5,000 small servos a year each need this pinion, which turns on a 2 mm pin at 5,350 rpm in grease. A thin wheel with a 3.6 mm bore, 0.8 mm thick, is fixed to its lower end and brings up to 0.13 N m. It drives a 49-tooth wheel (module 0.3, 20 degrees, shift -0.55) at 9.0 mm centres, whose teeth lie 1.1 to 2.4 mm above the bush that the pinion stands on; the next gear begins at 2.7 mm.

With 9.0 mm centres and module 0.3, the pair has 60 teeth, so the pinion gets 11. A shift of +0.55 keeps them from being undercut and matches the wheel. The tip is 4.1 mm across.

Torque has to enter through only 0.8 mm of wheel. Over that length I grind the teeth down to 3.625 mm and press their lands into the 3.6 mm bore, 0.025 tight. I estimate that this holds 0.18 N m, to be tested, against the 0.13 it carries. A looser stub could slip at stall.

The pinion is 2.6 mm long, so 0.1 of the room is left as end play. Its teeth cover the driven wheel with some to spare at both sides. The 2.015 mm bore leaves 0.43 mm of steel under the roots. It is hobbed in 16MnCr5 and case-hardened, and the bore is lapped after pressing, which closes it a little.

The model, in CadQuery:

```python
"""First pinion."""

import math
import cadquery as cq

fast_backlash = 0.025
pressure_angle = 20
module = 0.3
count = 11
shift = 0.55
tip_d = 4.1
centre_pin_d = 2
running_play = 0.015
first_wheel_t = 0.8
first_pinion_l = 2.6
first_bore_d = 3.6
first_stub_d = first_bore_d + 0.025
stub_lead = 0.15


def polar(r, angle):
    return r * math.cos(angle), r * math.sin(angle)


def gear(length):
    """Involute spur teeth with round roots, one of them on +x."""
    pressure, step = math.radians(pressure_angle), 2 * math.pi / count
    pitch_r = module * count / 2
    base_r, tip_r = pitch_r * math.cos(pressure), tip_d / 2
    working_r = pitch_r - module * (1 - shift)
    root_r, foot_r = working_r - module / 4, max(working_r, base_r)

    def flank(r, side):
        roll = math.acos(min(1, base_r / r))
        at_pitch = (math.pi / 2 + 2 * shift * math.tan(pressure) - fast_backlash / module) / count
        half_tooth = at_pitch + math.tan(pressure) - pressure - math.tan(roll) + roll
        return polar(r, side * (step / 2 - half_tooth))

    radii = [foot_r + (tip_r + 0.02 - foot_r) * (k / 5) ** 2 for k in range(6)]
    lower = [flank(r, -1) for r in radii]
    upper = [flank(r, 1) for r in reversed(radii)]
    gap = (
        cq.Workplane("XY")
        .moveTo(*lower[0])
        .spline(lower[1:], includeCurrent=True)
        .lineTo(tip_r + module, 0)
        .lineTo(*upper[0])
        .spline(upper[1:], includeCurrent=True)
        .lineTo(*flank(working_r, 1))
        .threePointArc((root_r, 0), flank(working_r, -1))
        .close()
        .extrude(length)
    )

    body = cq.Workplane("XY").circle(tip_r).extrude(length)
    for k in range(count):
        body = body.cut(gap.rotate((0, 0, 0), (0, 0, 1), math.degrees(step * (k + 0.5))))
    return body


length = first_pinion_l
stub_l = first_wheel_t
stub_d = first_stub_d
pin_d = centre_pin_d

stub_r, over = stub_d / 2, tip_d
stub_relief = (
    cq.Workplane("XZ")
    .polyline([(stub_r - stub_lead, 0), (over, 0), (over, stub_l), (stub_r, stub_l), (stub_r, stub_lead)])
    .close()
    .revolve(360, (0, 0, 0), (0, 1, 0))
)
bore = cq.Workplane("XY").circle((pin_d + running_play) / 2).extrude(length)

result = gear(length).cut(stub_relief).cut(bore)
```
